Our grinder's pleated splash cover needs a front frame to draw it along the tub. Heights are from the tub's rim, widths from the machine's middle.

The cover's PVC end plate lies behind the frame and reaches 99 mm high and 365 mm out. It has M5 threads at 83 mm height, at ±70, ±210 and ±350 mm, which scatter by up to 0.8 mm sideways.

On each side two upright plates that hold a roller are welded to the frame's front. They start 331 mm out, and the outer one begins at 366 mm and is at least 3 mm thick. Between these pairs the way must stay open: hoses pass at up to 47 mm height, and a flap's lip at 62 mm.

It is drawn by hand with about 20 N, in constant spray, and must not scrape the rim. Sixty a year.

An open arch cut from one flat sheet leaves the way free without any joint. It is 3 mm 304, laser-cut, with its edges brushed because hands draw it, and passivated after the roller plates are welded on.

The frame stands 1 mm over the rim and reaches 100 mm high and 369 mm out, just covering the end plate. Its legs are 38 mm wide, so both roller plates land on them. The top bar is 34 mm deep, which puts its underside at 66 mm and clears the flap's lip by 4 mm.

Six slots, 7 x 5.5 mm, give each M5 screw 1 mm either way for the scatter.

The flat bar is the weak spot. Held only at its ends, it would bend up to 20 x 662³ / (48 x 193,000 x 76.5) = 8 mm under 20 N at its middle. The cover should be drawn by its ends.

The part in CadQuery (millimetres):

```python
"""Cover frame."""

import cadquery as cq

CLEAR = {4: 4.5, 5: 5.5, 6: 6.6, 8: 9}  # clearance holes
TUB_Y = 730
TUB_H = 315
RIM = 30
COVER_TOP = 415
COVER_BAR = 34
COVER_T = 3
CHEEK_GAP = RIM + 2
COVER_Y = TUB_Y / 2 + 1 + COVER_T  # half its width
COVER_SCREWS = [(y, COVER_TOP - COVER_BAR / 2) for y in (-350, -210, -70, 70, 210, 350)]
COVER_SLOT = 7  # under their heads these screws pass slots, which take up the scatter of the bellows' threads


def make_cover_frame():
    """Its x runs across from the machine's middle, its y up from the tub's floor; the rim lies at y = TUB_H."""
    low, inner = TUB_H + 1, COVER_Y - CHEEK_GAP - 2 * COVER_T
    half = [(inner, COVER_TOP - COVER_BAR), (inner, low), (COVER_Y, low), (COVER_Y, COVER_TOP)]
    return (
        cq.Workplane("XY")
        .polyline(half + [(-x, y) for x, y in half[::-1]])
        .close()
        .extrude(COVER_T)
        .edges("|Z")
        .edges("not <Y")
        .fillet(3)
        .faces(">Z")
        .workplane(origin=(0, 0, 0))
        .pushPoints(COVER_SCREWS)
        .slot2D(COVER_SLOT, CLEAR[5])
        .cutThruAll()
    )


result = make_cover_frame()
```
